- What it does: scrubs the pool floor and walls. Three equal rings sit side by side on each half roller, and at least one of them should always touch.
- Core: 44 mm across at its middle, thinning by 0.6° a side toward both ends. It has four keys 90° apart, 4.4 mm wide at the core's middle, 3 mm at its ends, and 1.2 mm proud. Each ring has 42.5 mm of its length.
- Floor: 42 mm from the roller's axis.
- Hull: an arch of 46 mm radius about the same axis.
- Motion: 69 rpm while the robot moves at 0.22 m/s; up to 0.4 N m for three rings.
- It is pushed on by hand from the core's end.
- Chlorinated water, sun, rough plaster and tiles.
- 240,000 a year.

With 240,000 rings a year, I want one mould to give both the fins and their stagger. Ten fins stand 36° apart, and the keys are 90° apart, which is two and a half fin pitches. A ring pushed on a quarter turn further therefore has its fins halfway between its neighbour's.

The fins reach about 42.5 mm from the axis, so the floor bends them by 0.5 mm. Each touches for more than the 18° between staggered rows, and one row always wipes. At 69 rpm the tips move at 0.30 m/s against 0.22 m/s of travel, so they rub rather than roll. The hull's arch stays 3.5 mm away.

TPE is soft enough to bend, to stretch over the core and to strip off the mould. The fins taper from 2.4 to 1.3 mm and run 5° askew to the roller's axis. The sleeve is about 2.5 to 3 mm thick, but only 1 to 1.5 mm over its four grooves. These sit on the keys and take the torque, so grip on the tapered core doesn't matter for turning.

The model, in CadQuery:

```python
"""Brush ring."""

import math
import cadquery as cq

DRAFT = math.tan(math.radians(0.6))  # on the sleeve, its bore and its grooves
BRUSH_R = 42.5
FINS = 10
FIN_SLANT = 5
RING_WIDTH = 42.5
CORE_D = 44


def spun(solid, count, first=0):
    """Copies evenly spaced round the upright."""
    return [solid.rotate((0, 0, 0), (0, 0, 1), first + 360 * k / count) for k in range(count)]


def ring_vent():
    """The small hole between two fins."""
    return cq.Workplane("YZ", origin=(-CORE_D / 2 + 2, 0, 0)).circle(3 / 2).extrude(-BRUSH_R)


half, bore = RING_WIDTH / 2, CORE_D - 1.1
less = DRAFT * half
inner, outer = bore / 2, (bore + 5.8) / 2

ring = (
    cq.Workplane("XZ")
    .polyline([
        (inner, 0),
        (inner + less, half),
        (outer - less, half),
        (outer, 0),
        (outer - less, -half),
        (inner + less, -half),
    ])
    .close()
    .revolve(360, (0, 0), (0, 1))
)

fin = (
    cq.Workplane("YZ", origin=(bore / 2 + 1, 0, 0))
    .rect(2.4, RING_WIDTH - 1.5)
    .workplane(offset=BRUSH_R - 0.1 - (bore / 2 + 1))
    .rect(1.3, RING_WIDTH - 7)
    .loft(ruled=True)
    .rotate((0, 0, 0), (1, 0, 0), FIN_SLANT)
)
for copy in spun(fin, FINS, 18):
    ring = ring.union(copy)

groove = (
    cq.Workplane("XY", origin=(CORE_D / 2 - 0.4, 0, 0))
    .rect(3 - 2 * less, 4.6 - 2 * less)
    .workplane(offset=half)
    .rect(3, 4.6)
    .loft(ruled=True)
    .mirror("XY", union=True)
)
for copy in spun(groove, 4):
    ring = ring.cut(copy)

result = ring.cut(ring_vent())
```
